Beside the lens of a one-third scale satellite sit two imitation horizon sensors, so four are needed a year. Each is a stepped white cylinder about 75 mm across its base flange and 60 mm long, narrowing to about 42 mm at the front, where a ring of ten small round ports shows. It stands on a flat plate of 70 mm diameter and 5 mm thickness, and is held from behind by one central M4 × 16 screw. A red ABS cap with an 11.9 mm spigot, 7 mm long, is fixed in the middle of its front for good. It has no function and no load but its own weight, and people see it from a few metres.

The shape is round apart from its ports, so it is turned from rod in two set-ups, and the ports are drilled on an index table. I choose white ABS: it needs no paint, and the red cap of the same plastic can be joined with solvent cement, with no visible fastener.

The flange is 74 mm across, so it hides the edge of the 70 mm plate. Above it the body steps to 56 mm and then 42 mm, and the whole is 62 mm long. The ten ports are 6 mm wide and only 2 mm deep, which is enough for a light shadow inside each rim; in white plastic they do not look dark.

It stays solid, at about 0.15 kg, which a single screw holds easily. The M4 thread is 14 mm deep, and the screw uses 11 mm of it. The front socket is 12 mm wide and 8 mm deep, which leaves room for cement round and under the spigot.

The model, in FreeCAD:

```python
"""Horizon sensor."""

import FreeCAD as App
import Part
from FreeCAD import Vector

SENSOR_L = 62
PITCHES = {3: 0.5, 4: 0.7, 5: 0.8, 6: 1, 8: 1.25}
FLIP = App.Placement(Vector(0, 0, 0), App.Rotation(Vector(1, 0, 0), 180))


def radial(s, angle, r):
    """A place whose z points outward."""
    turn = App.Rotation(Vector(0, 0, 1), angle)
    outward = App.Rotation(Vector(0, 1, 0), 90)
    return App.Placement(turn.multVec(Vector(r, 0, s)), turn * outward)


def around(count, first=0):
    return [first + k * 360 / count for k in range(count)]


def turned(points):
    """Revolves an outline of (radius, z) about Z."""
    outline = Part.makePolygon([Vector(r, 0, z) for r, z in [*points, points[0]]])
    return Part.Face(outline).revolve(Vector(0, 0, 0), Vector(0, 0, 1), 360)


def holes(shape, places, d, depth, above=1):
    """Holes down the z of each place."""
    peg = Part.makeCylinder(d / 2, depth + above, Vector(0, 0, -depth))
    return shape.cut([peg.transformed(place.toMatrix()) for place in places])


def tapped(shape, places, d, depth):
    """Blind threads, drilled three pitches deeper."""
    shape = holes(shape, places, d, depth)
    return holes(shape, places, d - PITCHES[d], depth + 3 * PITCHES[d])


SENSOR_OUTLINE = [(37, 0), (37, 5), (36, 6), (28, 6), (28, SENSOR_L - 17), (27, SENSOR_L - 16), (21, SENSOR_L - 16), (21, SENSOR_L - 1), (20, SENSOR_L)]
SENSOR_THREAD, SENSOR_SOCKET, SENSOR_PORT_D, SENSOR_PORT_DEPTH = 14, (12, 8), 6, 2
SENSOR_PORTS = [radial(SENSOR_L - 8, a, SENSOR_OUTLINE[-2][0]) for a in around(10)]

sensor = turned([(0, 0), *SENSOR_OUTLINE, (0, SENSOR_L)])
sensor = tapped(sensor, [FLIP], 4, SENSOR_THREAD)
sensor = holes(sensor, [App.Placement(Vector(0, 0, SENSOR_L), App.Rotation())], *SENSOR_SOCKET)
sensor = holes(sensor, SENSOR_PORTS, SENSOR_PORT_D, SENSOR_PORT_DEPTH)

result = sensor
Part.show(result)
```
